Small specimens in a CT scanner must stand high enough for the X-ray beam to reach them. This part lifts them above the turntable and may show at the lower edge of the image.

- It stands in a round socket, 68 mm in diameter and 30 mm deep, and must slide in by hand. The socket's floor is the datum.
- One M8 set screw presses on it radially, 15 mm above the datum.
- On top it carries a foam block, 80 mm in diameter, whose flat underside lies 130 mm above the datum.
- Load: 1 kg of foam and specimen, with a sideways knock of 10 N at the top; the top should move less than 0.01 mm.
- X-rays that cross it should be weakened as little as possible.
- It turns at 10 rpm in a dry room at 20 °C.
- Quantity: ten a year.

X-rays should meet little material, and light material at that, so the post is an acrylic tube. With 67.8 mm outside and 56 mm inside, a ray through the middle crosses two 5.9 mm walls, 11.8 mm in all, where a solid bar would put 67.8 mm in its way.

The thin wall is still stiff enough. Its second moment is π/64 x (67.8⁴ - 56⁴) = 555,000 mm⁴. With 100 mm standing free and a modulus of 3 GPa, 10 N at the top bends it by 10 x 100³/(3 x 3,000 x 555,000) = 0.002 mm.

The outside leaves 0.2 mm of play in the 68 mm socket, which the set screw takes up. The length is 130 mm, as the foam's height demands. Stock acrylic tube is turned from each end to the middle, and 1 mm chamfers on both outer edges ease it into the socket and protect the rim from chipping.

The model, in CadQuery:

```python
"""Sample post."""

import cadquery as cq

D = 68
BORE = 56
LENGTH = 130
EDGE = 1
PLAY = 0.2

post = (
    cq.Workplane("XY")
    .circle((D - PLAY) / 2)
    .extrude(LENGTH)
    .edges("%CIRCLE")
    .chamfer(EDGE)
)

result = post.faces(">Z").workplane(origin=(0, 0, LENGTH)).hole(BORE)
```
